A robot's shoulder reducer runs in oil inside a cast cheek. This part closes that room and carries the motor. Datum: the cheek's seat, with z pointing outward.

- **Cheek:** bore of 374 mm; seat 455 mm across; 16 M8 threads, 19 mm deep, on a 425 mm circle, the first at 11.25°.
- **Reducer:** its gears, up to 117 mm from the axis, reach z = −11; the rest ends at z = −23.
- **Motor:** flange at z = 25, 180 mm square, with a 100 mm pilot and four M10 screws on a 200 mm circle. It weighs 26 kg, hangs out level, and reacts 70 Nm at peak. Its flange brings its own seal.

Oil is filled at the top and drained at the bottom through M20×1.5 magnetic plugs. The same part serves the left and the right cheek, where top and bottom change places. The hall is hosed down. We need 2,000 a year.

Motor and reducer must share one axis, so the cover centres both: a 373.94 mm spigot enters the cheek's bore, and a 100 mm bore takes the motor's pilot. Sand-cast iron, milled from both sides, gives a stiff disc 449 mm across.

The hub is 33 mm thick. Its inner face at z = −8 clears the gears by 3 mm, and the M10 threads end blind in it, so no oil can follow the screws. Further out the underside is hollowed to z = 13, where the reducer leaves room for oil.

A 3 mm O-ring lies in a groove of 388 mm middle diameter, between spigot and screws. At 2.3 mm depth the cord is squeezed by 0.7 mm. The 16 screws sit in scallops at z = 18, so an M8×35 reaches 17 mm into its thread.

Two of the three plug threads stand opposite each other on the vertical line. Whichever way the cover faces, one is at the top and one at the bottom.

The model, in build123d:

```python
"""Shoulder cover."""

import math
from collections import namedtuple
from functools import cache
from build123d import *

STOCK = 3  # on cast faces that are machined
LEAD_IN = 1  # chamfer at the mouth of a seat
RAMP, RAMP_ANGLE = 1.5, 30  # the longer one that an O-ring slides over


def polar(radius, angle):
    return radius * math.cos(math.radians(angle)), radius * math.sin(math.radians(angle))


PITCH = {3: 0.5, 4: 0.7, 5: 0.8, 6: 1, 8: 1.25, 10: 1.5, 12: 1.75, 14: 2, 16: 2, 20: 2.5, 24: 3}
ON_BASE = (Align.CENTER, Align.CENTER, Align.MIN)
FLIP = Rot(180, 0, 0)
Drilled = namedtuple("Drilled", "at d depth tap tap_depth pitch reamed", defaults=(0, 0, 0, False))
Seat = namedtuple("Seat", "name at face bores sealed", defaults=((), False))  # face: its diameter; bores: (diameter, depth), widest first; sealed: by an O-ring


def up(x, y, z):
    return Pos(x, y, z)


def down(x, y, z):
    return Pos(x, y, z) * FLIP


def around(at, circle, angles):
    return [at * Pos(*polar(circle / 2, angle)) for angle in angles]


def spaced(count, first=0):
    return [first + 360 * k / count for k in range(count)]


def plain(places, d, depth):
    return [Drilled(at, d, depth) for at in places]


def tapped(places, size, depth, pitch=0, drilled=0):
    pitch = pitch or PITCH[size]
    return [Drilled(at, round(size - pitch + 0.01, 1), drilled or depth + 3 * pitch, size, depth, pitch) for at in places]


def spun(points):
    """A solid about z through the points (radius, z)."""
    return Solid.revolve(Face(Wire.make_polygon([(r, 0, z) for r, z in points])), 360, Axis.Z)


def drills(holes):
    """What the drills and taps take out."""
    cutters = []
    for hole in holes:
        r = hole.d / 2
        mouth = [(hole.tap / 2, 0.5), (hole.tap / 2, -hole.tap_depth), (r, -hole.tap_depth)] if hole.tap else [(r, 0.5)]
        cutters.append(hole.at * spun([(0, 0.5), *mouth, (r, -hole.depth), (0, -hole.depth - 0.6 * r)]))
    return cutters


def lead_in(seat):
    """The width of a seat's chamfers, and their angle from its axis."""
    return (RAMP, RAMP_ANGLE) if seat.sealed else (LEAD_IN, 45)


def bores(seats):
    """What the mill takes out: each seat's face, and its bores with their lead-ins."""
    cutters = []
    for seat in seats:
        points, level, (width, angle) = [(0, STOCK + 2), (seat.face / 2, STOCK + 2), (seat.face / 2, 0)], 0, lead_in(seat)
        for d, depth in seat.bores:
            points += [(d / 2 + width, level), (d / 2, level - width / math.tan(math.radians(angle))), (d / 2, level := -depth)]
        cutters.append(seat.at * spun([*points, (0, level)]))
    return cutters


COVER_SPIGOT = 374
COVER_CIRCLE, COVER_ANGLES = 425, spaced(16, 11.25)
CORNERS = spaced(4, 45)
GROOVE_WIDTH = 4
GROOVE_DEPTH = 2.3
Motor = namedtuple("Motor", "square flange length cap circle hole pilot shaft shaft_length key tap rotor stack")
MAIN_MOTOR = Motor(180, 20, 215, 40, 200, 11, 100, 28, 55, 8, 10, 98, 120)
COVER_R, COVER_FACE, COVER_INSIDE, COVER_SCREW_SEAT, COVER_SCALLOP = 224, 33, -8, 18, 28
COVER_PARTING = 13  # level with the floor of its oil room
COVER_MOTOR_SEAT = Seat("motor seat", up(0, 0, 25), 250, [(MAIN_MOTOR.pilot, 2)])
COVER_BORE = Seat("motor pilot", down(0, 0, COVER_INSIDE), 110, [(MAIN_MOTOR.pilot, 37)])
COVER_GROOVE = (388, GROOVE_WIDTH, GROOVE_DEPTH)  # middle diameter, width, depth
PLUG_CIRCLE = 326
COVER_PLUG_SEATS = [Seat("plug seat", at, 32) for at in around(up(0, 0, COVER_FACE - 2), PLUG_CIRCLE, (90, 208, 270))]
COVER_SCREW_SEATS = around(up(0, 0, COVER_SCREW_SEAT), COVER_CIRCLE, COVER_ANGLES)
COVER_HOLES = [*plain(COVER_SCREW_SEATS, 9, 22), *tapped(around(COVER_MOTOR_SEAT.at, MAIN_MOTOR.circle, CORNERS), 10, 20, drilled=23),
               *tapped([seat.at for seat in COVER_PLUG_SEATS], 20, 22, 1.5)]


@cache
def cover_form():
    bore, recess, spigot, seat = MAIN_MOTOR.pilot / 2 - STOCK, COVER_MOTOR_SEAT.face / 2, COVER_SPIGOT / 2 + STOCK, COVER_MOTOR_SEAT.at.position.Z + STOCK
    return spun([(bore + 1, seat), (bore, COVER_PARTING), (bore + 1, COVER_INSIDE), (116, COVER_INSIDE), (136, COVER_PARTING), (175, COVER_PARTING), (178, COVER_INSIDE), (spigot - 0.5, COVER_INSIDE),
                 (spigot, -STOCK), (COVER_R, -STOCK), (COVER_R + 0.5, COVER_PARTING), (COVER_R, 20), (COVER_R - 6, 28), (COVER_R - 22, COVER_FACE), (recess + 3, COVER_FACE), (recess + 1, seat)])


groove, width, depth = COVER_GROOVE
spigot = COVER_SPIGOT / 2 - 0.03
with BuildPart() as cover:
    add(cover_form())
    add(spun([(spigot, 0), (spigot, COVER_INSIDE + LEAD_IN), (spigot - 2 * LEAD_IN, COVER_INSIDE - LEAD_IN), (COVER_R + 5, COVER_INSIDE - LEAD_IN), (COVER_R + 5, 0)]), mode=Mode.SUBTRACT)
    with BuildSketch():
        Circle((groove + width) / 2)
        Circle((groove - width) / 2, mode=Mode.SUBTRACT)
    extrude(amount=depth, mode=Mode.SUBTRACT)
    add(bores([COVER_MOTOR_SEAT, COVER_BORE, *COVER_PLUG_SEATS]), mode=Mode.SUBTRACT)
    with Locations(*COVER_SCREW_SEATS):
        Cylinder(COVER_SCALLOP / 2, 20, align=ON_BASE, mode=Mode.SUBTRACT)
    add(drills(COVER_HOLES), mode=Mode.SUBTRACT)

result = cover.part
```
